The lowest cover of a serving robot runs all round its base plate. It carries the switch strip that stops the robot on contact. Heights are from the plate's underside, positions from its centre, in mm.

- Plate: 8 thick, a rounded square (superellipse, exponent 2.6) of half size 231.5. Screws of 4.2 come up through it at (0, ±224) and (±210.6, ±107.3). Six openings break its edge: four for castors, at front and rear, each from 51 to 160 off the centre line, and two for the drive wheels, 176 long in the middle of the sides. The castors' wheels swing 53 round (±80, ±160). The drive wheels end 210 out.
- The switch strip and its rubber cushions, 21 high, are glued round the outside, level with the underside. Their two 3 mm leads pass inward 16 up: one at the front, 20 left of the middle, one at the left rear, 121 degrees round from ahead.
- Side and rear covers end 30 up, with their inner faces about 231 out. They must not be pushed inward.
- The bumper ends 53 up, over 69 degrees each side of ahead. The gap below it must be closed. A flange inside it, 54 to 56 up, ends 222.4 out and passes a kick on to what closes the gap.
- Contact pushes with up to 310 N.
- 2,000 a year.

This is a ring with bosses, a lip and a wall on it, so at 2,000 a year I mould it in ABS, 3 mm thick, drawn straight up with 1 degree of draft.

The outer wall has a half size of 236 mm and is 29 mm high, which gives the 21 mm strip a plain face to stick to. It stands about 2 mm outside the steel plate. A hard push bends it that far, and then the plate's edge backs it, but too late, and not at all at the six openings. A table leg 40 mm wide loads about 70 mm of the wall, 15.5 mm below the ledge: 310 × 15.5 / (70 × 3² / 6) = 46 N/mm², and ABS yields at about 40. The wall's foot has then moved only 2.1 mm. With the plate as the brief has it, the wall is too weak all round. Ribs up to the ledge wouldn't cure it, as between its screws the ledge tips inward with the wall. So I ask the plate's designer for a half size of 232.7 mm, and for a rim 8 mm wide that runs on across all six openings. The foot then meets steel after 0.8 mm, at 17 N/mm², and the rest of the push, with the wall held at top and bottom, adds about 10. The rim spans 176 mm at most, and even the whole push stresses it to 310 × 176 / 4 / (8 × 8² / 6) = 160 N/mm², where mild steel yields at 235. It clears the castors' wheels by over 4 mm and the drive wheels by over 6 mm. My wall already leaves the larger plate 0.7 mm of room at its top edge. Until the plate has both changes, this cover stays too weak, and its mould isn't cut.

A ledge turns inward at the top, 17 mm wide. It stiffens the ring and carries six bosses that come down onto the plate, for screws from below.

On the ledge stand two walls. Round the sides and rear a 7 mm lip lies just behind the covers' lower edges and stops them from being pressed in. At the front a recessed apron rises 27 mm and closes the gap below the bumper. It stands 0.8 mm behind the bumper's flange, and takes a kick from it. Their feet are rounded. The apron's inner face leans outward, from a half size of 219.1 mm at the foot to 219.5 mm at the top, so that it can be drawn upward. If it leaned inward, from 219.5 mm to 219 mm, the mould would lock by 0.5 mm, as the ledge below it also reaches in to 219 mm. The apron is 2.9 mm thick at the foot and 2 mm at the top. The two lead holes are drilled afterwards, which saves slides in the mould.

The part in CadQuery (millimetres):

```python
"""Plinth. z runs up from the floor: the plate's underside lies at z = 28. Ahead is -y, and left is +x."""

import math
import cadquery as cq

WALL = 3  # thickness of the outer wall and the ledge
DRAFT = 1
ROOT_R = WALL / 2
THIN_ROOT_R = 1.2
SEAT_R = 0.5
BUMPER_Z, BUMPER_SPAN = 81, 69
PLINTH_PLAN, PLINTH_ZS, PLINTH_LEDGE = (236, 236, 2.6), (28, 57), 17
PLINTH_LIP = (6.3, 8.7)  # its two faces, inside the outline
PLINTH_SCREW_ANGLES = (0, 63, 117, 180, 243, 297)
EDGE_LEAD, REAR_LEAD_ANGLE, EDGE_LEAD_HOLE = (20, -236.2, 44), 121, 5
PLATE_Z, PLATE_T = 28, 8
PLATE_TOP = PLATE_Z + PLATE_T
PILOT = {2.2: 1.75, 2.9: 2.3, 3.5: 2.8, 4.2: 3.35}  # for screws that form their thread


def steps(first, last, count):
    return [first + (last - first) * k / count for k in range(count + 1)]


def around(radius, angle):
    """A place in plan, at an angle from straight ahead toward +x."""
    return radius * math.sin(math.radians(angle)), -radius * math.cos(math.radians(angle))


def plan_radius(size, fullness, angle):
    return size / sum(abs(v) ** fullness for v in around(1, angle)) ** (1 / fullness)


def plan(a, b, fullness=2, z=0):
    """An oval at height z: fullness 2 is an ellipse, 3 a well rounded square."""
    turns = steps(0, 360, 40)[:-1]
    points = [around(plan_radius(1, fullness, t + 90), t + 90) for t in turns]
    oval = cq.Edge.makeSpline([cq.Vector(a * x, b * y, z) for x, y in points], periodic=True, parameters=list(range(41)))
    return cq.Wire.assembleEdges([oval])


def sector(radius, span, z):
    """A slice of a disc, so many degrees to each side of straight ahead."""
    return (
        cq.Workplane("XY", origin=(0, 0, z))
        .moveTo(*around(radius, -span))
        .threePointArc(around(radius, 0), around(radius, span))
        .lineTo(0, 0)
        .close()
        .val()
    )


def loft(outlines, ruled=False):
    return cq.Workplane(obj=cq.Solid.makeLoft(outlines, ruled))


def peg(d, length, taper=0.6):
    """A drafted round that grows from d at z = 0."""
    return cq.Solid.makeCone(d / 2, d / 2 + length * math.tan(math.radians(taper)), length)


def bosses(places, z, screw, length):
    """Screw bosses that start at height z and run, cored all the way, into the wall."""
    boss = peg(2 * screw, length).cut(peg(PILOT[screw], length, -0.55))
    return cq.Workplane("XY", origin=(0, 0, z)).pushPoints(places).eachpoint(lambda loc: boss.moved(loc))


PLINTH_SCREWS = [around(plan_radius(PLINTH_PLAN[0] - 12, PLINTH_PLAN[2], a), a) for a in PLINTH_SCREW_ANGLES]


def plinth_outline(inset, z):
    a, b, fullness = PLINTH_PLAN
    inset += (z - PLINTH_ZS[1]) * math.tan(math.radians(DRAFT))
    return plan(a - inset, b - inset, fullness, z)


def rounded_wall(far, inset, z, inward, up):
    """The body within a wall of the plinth that comes from the outline far to this inset, and rounds into the level z. inward and up are the radius, signed for the way it turns."""
    turns = steps(0, math.radians(80), 4)
    outlines = [plinth_outline(inset + inward * (1 - math.cos(a)), z + up * (math.sin(a) - math.sin(turns[-1]))) for a in turns]
    return loft([far, outlines[0]], ruled=True).union(loft(outlines))


def plinth_moulding():
    low, high = PLINTH_ZS
    apron = (  # the recessed wall below the bumper
        rounded_wall(plinth_outline(PLINTH_LEDGE - WALL, BUMPER_Z + 3), PLINTH_LEDGE - WALL, high, -THIN_ROOT_R, -THIN_ROOT_R)
        .cut(loft([plinth_outline(PLINTH_LEDGE - less, z) for less, z in ((0, high - 2), (1.05, BUMPER_Z + 4))], ruled=True))  # widens upward, for draft
        .intersect(loft([sector(260, BUMPER_SPAN + more, z) for more, z in ((5, high - 2), (4, BUMPER_Z + 4))]))
    )
    lip = (  # behind the lower edges of the side and rear covers
        rounded_wall(plinth_outline(PLINTH_LIP[0], high + 7), PLINTH_LIP[0], high, -THIN_ROOT_R, -THIN_ROOT_R)
        .cut(rounded_wall(plinth_outline(PLINTH_LIP[1] - 0.4, high + 8), PLINTH_LIP[1], high, THIN_ROOT_R, -THIN_ROOT_R))
        .cut(loft([sector(280, BUMPER_SPAN + more, z) for more, z in ((6, high - 2), (7, high + 8))]))
    )
    return (
        loft([plinth_outline(0, low), plinth_outline(0, high - 1.5), plinth_outline(1.5, high)], ruled=True)
        .union(lip)
        .union(apron)
        .cut(rounded_wall(plinth_outline(WALL, low), WALL, high - WALL, ROOT_R, ROOT_R))
        .cut(cq.Solid.extrudeLinear(plinth_outline(PLINTH_LEDGE, high), [], cq.Vector(0, 0, -WALL)))
        .union(bosses(PLINTH_SCREWS, PLATE_TOP, 4.2, high - WALL - PLATE_TOP))
        # the circles in which the bosses meet the ledge
        .edges("%CIRCLE")
        .filter(lambda edge: abs(edge.Center().z - (high - WALL)) < 0.001 and edge.radius() > 4)
        .fillet(SEAT_R)
    )


def lead_hole(at, way):
    """A round that runs through the wall, as far to each side of this place."""
    at, way = cq.Vector(*at), cq.Vector(*way)
    return cq.Solid.makeCylinder(EDGE_LEAD_HOLE / 2, 4 * WALL, at + way * (2 * WALL), way * -1)


REAR_LEAD = (*around(plan_radius(PLINTH_PLAN[0], PLINTH_PLAN[2], REAR_LEAD_ANGLE), REAR_LEAD_ANGLE), EDGE_LEAD[2]), (*around(1, REAR_LEAD_ANGLE), 0)
EDGE_LEADS = [(EDGE_LEAD, (0, -1, 0)), REAR_LEAD]

plinth = plinth_moulding()
for at, way in EDGE_LEADS:
    plinth = plinth.cut(lead_hole(at, way))

result = plinth
```
